- Holds one end of a flat ceramic core in place in an upturned aluminium pan while cement is poured round it.
- Datum: the core's end face and its axis. "Up" is towards the pan's roof.
- Core: 28 x 3 mm, fully rounded edges.
- Pan: 40 mm wide inside, with 2.5 mm radii at the roof. The roof's lining is 4.95 mm above the axis.
- Finished cement face: 4.85 mm below the axis, but 4.55 mm along the side walls. The spacer must stay under it, even in a shallow pan.
- Lengthwise stop: 7.5 mm beyond the core's end. It is a flat wall at one end of the pan, and at the other two 4 x 4 mm legs of the lead bush, 28 mm apart and centred 0.65 mm below the axis. Leave 0.3 mm.
- A live metal band starts 5 mm in from the core's end. Its 4 mm wide tab runs out under the core, 4.5 mm off centre.
- 100,000 a year.

The spacer stays in the hot cement next to live metal, so it is steatite, dry-pressed lengthwise and fired. Fired sizes stray by 1%, which sets the clearances: 0.8 mm across the pan and along the core's width, 0.3 mm on its thickness.

- The body is 4 mm thick. It seats the core securely and stops 1 mm short of the band.
- It is 39.2 mm wide and 9 mm high and rests on the roof's lining. Its feet end 0.8 mm under the cement's face, or 0.5 mm at the sides, as a reserve for a shallow pan.
- An 18 mm mouth below the core lets the tab out and the cement in.
- Two 4 x 4 mm stops, 28 mm apart, cover the outer parts of the core's end, so that the core butts on them. They are 7.2 mm long and meet either the wall or the legs, so one shape serves both ends.

The part in build123d (millimetres):

```python
"""Spacer. Stands on the roof's liner and holds a core end off roof and side walls. The core butts on two stops, which meet the far wall
or the bush's legs; tab and cement pass through its mouth."""

from build123d import *

SHEET = 1
PAN_LENGTH, PAN_WIDTH, PAN_HEIGHT = 150, 42, 12.4
SHOULDER_R = 3.5
AXIS = 5.5
ROOF = PAN_HEIGHT - SHEET
WALL = SHEET - PAN_LENGTH / 2  # inside of the end wall with the window
PLATE = 0.8
MICA = 0.3
BED = 0.2  # silica-filled silicone fills this gap, laid wet between cement and mica to take up their scatter
CEMENT_LEVEL = PLATE + MICA + BED
PLAY, WIDE_PLAY = 0.3, 0.8  # of the fired pieces, which stray 1%: on small sizes and across the pan
SPLICE_WALL = 0.25
CORE_LENGTH = 120
CORE_WIDTH = 28
CORE_THICK = 3
CORE_START = -53.5
ROD = 0.8
SPACER_THICK, SPACER_MOUTH, STOP = 4, 18, 4
FOOT_PLAY = 0.8  # the spacers' feet end short of the cement's face and its rebates, also in a shallow pan
END_PLAY = 0.3  # at each end, between the stops and the wall or legs
CORE_END = CORE_START + CORE_LENGTH
CORE_AXIS = AXIS + SPLICE_WALL + ROD / 2  # the wires from the core's bores lie on the flat ends of the leads' splices
STOP_LENGTH = -WALL - CORE_END - END_PLAY


def stops():
    """The section of a spacer's stops and of the bush's legs."""
    with GridLocations(CORE_WIDTH, 0, 2, 1):
        RectangleRounded(STOP, STOP, STOP / 4)


loose = True

play, wide_play, foot_play = (PLAY, WIDE_PLAY, FOOT_PLAY) if loose else (0, 0, 0)
with BuildPart() as spacer:
    with BuildSketch(Plane.YZ) as outline:
        with Locations((0, ROOF - MICA - CORE_AXIS)):
            Rectangle(PAN_WIDTH - 2 * SHEET - wide_play, ROOF - MICA - CEMENT_LEVEL - foot_play, align=(Align.CENTER, Align.MAX))
        fillet(outline.vertices().group_by(Axis.Y)[-1], SHOULDER_R - SHEET)
        SlotOverall(CORE_WIDTH + wide_play, CORE_THICK + play, mode=Mode.SUBTRACT)
        Rectangle(SPACER_MOUTH, 2 * CORE_AXIS, align=(Align.CENTER, Align.MAX), mode=Mode.SUBTRACT)
    extrude(amount=SPACER_THICK)
    with BuildSketch(Plane.YZ):
        stops()
    extrude(amount=-STOP_LENGTH)

result = spacer.part
```
